The nest holds a sample plate in the drawer of a cell washer, under nozzles that stop 0.3 mm above the floor of its spots when the thickest spacer is in. Datum: the plate's centre, and the nest's underside at mid adjustment.

- Plate: 85.48 (X) x 127.76 mm, loaded up to 3 N. Users lift it out with their fingers.
- A loose spacer of the same outline, 0.75, 1.75 or 2.75 mm thick, lies under the plate on a seat at height 2.0. It must not slip out of place.
- Three levelling screws carry the nest at (±36, -58) and (0, 66), and move it 0.3 mm up or down.
- The tray's recess is 92.2 x 152.2 mm, with bays to X ±52.1 over Y ±28.1. Strips cover these bays at height 2.0 and must keep the nest in.
- A sensor looks up through a 10 mm hole at (0, -53).
- A gate passes 9.5 mm above the underside at X ±46.
- Wet with buffer; 200 a year.

Plate and nozzles need a true seat that buffer doesn't attack, so the nest is milled from acetal, which cuts cleanly and needs no coating.

The floor is 2 mm thick and forms the seat. Around it a rim rises to 4 mm, so every spacer lies at least partly sunk and can't slide. Above the rim only four corner posts remain, up to 8 mm. They hold the plate by 3.25 mm on the thickest spacer and pass under the gate. Between them, gaps of 58 mm at the ends and 108 mm along the sides let fingers reach the plate.

The pocket leaves the plate 0.2 mm a side near its corners, and round reliefs there accept any corner radius and the milling cutter. Along the sides that would be too tight: ANSI/SLAS 1-2004 lets a plate be 0.5 mm over size there, so 85.98 x 128.26 mm, and a plain pocket would be 85.88 x 128.16 mm. On the two thinner spacers, which let the plate down into the rim, the largest plates would jam by 0.1 mm. So the pocket's walls are set back by another 0.2 mm a side over X ±31 and Y ±52, which leaves the largest plates 0.15 mm a side. The set-backs run out in the cutter's radius; the walls beyond them, where plates keep within 0.25 mm, locate plate and spacer.

Two wings reach under the strips. They are 1.7 mm thick, not 2.0, so the nest can still rise by its 0.3 mm. A 10 mm window serves the sensor.

The part in build123d (millimetres):

```python
"""Nest."""

from functools import cache
from math import radians, tan
from build123d import *

NEST_X, NEST_Y, NEST_R, NEST_SINK, NEST_FLOOR, NEST_H, NEST_WING = 46, 76, 2.5, 2, 4, 8, (6, 28)
NEST_TRIM = 0.3
PLATE = (85.48, 127.76)
NEST_SEAT = 2
NEST_EASE, NEST_EASE_TO = 0.2, (31, 52)  # between its corners a plate may be 0.5 over size, so the pocket's walls are set back there, this far from the middle
WINDOW_Y, WINDOW_D = -53, 10  # the plate sensor looks through it as the drawer passes
UP = (0, 0, 1)
AFT = (0, 1, 0)
RIGHT = (1, 0, 0)
CUT = Mode.SUBTRACT


def facing(way, points):
    """Places at the points, with +Z along way."""
    return [Plane(p, x_dir=AFT if way[0] else RIGHT, z_dir=way).location for p in points]


def drill(way, points, d, depth, point=False, lead=0):
    """Holes into the face that looks along way; point leaves the drill's cone, lead a chamfer at the mouth."""
    mouth = [(d / 2 + lead, 0), (d / 2, -lead)] if lead else [(d / 2, 0)]
    tool = turned((0, 0), *mouth, *[(d / 2, -depth)] * (depth > lead), (0, -depth - point * d / 2 / tan(radians(59))))
    with Locations(*facing(way, points)):
        add(tool, mode=CUT)


def rounds(spots, d, mode=CUT):
    with Locations(*spots):
        Circle(d / 2, mode=mode)


def turned(*outline):
    """A solid of revolution about Z from (radius, z) corners."""
    with BuildPart() as p:
        with BuildSketch(Plane.XZ):
            Polygon(*outline, align=None)
        revolve(axis=Axis.Z)
    return p.part


def both(x, ys):
    return [(s * x, y) for s in (1, -1) for y in ys]


def nest_outline(play):
    with BuildSketch() as s:
        RectangleRounded(2 * (NEST_X + play), 2 * (NEST_Y + play), NEST_R + play)
        RectangleRounded(2 * (NEST_X + NEST_WING[0] + play), 2 * (NEST_WING[1] + play), NEST_R + play)
        fillet(s.vertices().filter_by(lambda v: abs(abs(v.Y) - NEST_WING[1] - play) + abs(abs(v.X) - NEST_X - play) < 0.01), NEST_R - play)
    return s.sketch


@cache
def make_nest():
    outline, x, y = nest_outline(0), PLATE[0] / 2 + 0.2, PLATE[1] / 2 + 0.2
    with BuildPart() as p:
        extrude(outline, NEST_SINK - NEST_TRIM, dir=UP)
        with BuildSketch():
            RectangleRounded(2 * NEST_X, 2 * NEST_Y, NEST_R)
        extrude(amount=NEST_H)
        with BuildSketch(Plane.XY.offset(NEST_SEAT)):  # the ANSI/SLAS 1-2004 footprint, relieved for any corner radius
            Rectangle(2 * x, 2 * y)
            RectangleRounded(2 * (NEST_EASE_TO[0] + NEST_R), 2 * (y + NEST_EASE), NEST_R)  # the set-backs run out in the cutter's radius
            RectangleRounded(2 * (x + NEST_EASE), 2 * (NEST_EASE_TO[1] + NEST_R), NEST_R)
            rounds(both(x - 1.5, (y - 1.5, 1.5 - y)), 5, Mode.ADD)
        extrude(amount=NEST_H, mode=CUT)
        with BuildSketch(Plane.XY.offset(NEST_FLOOR)):  # leaves a post at each corner
            Rectangle(58, 2 * NEST_Y + 2)
            Rectangle(2 * NEST_X + 2, 108)
        extrude(amount=NEST_H, mode=CUT)
        drill(UP, [(0, WINDOW_Y, NEST_SEAT)], WINDOW_D, NEST_SEAT)
    return p.part


result = make_nest()
```
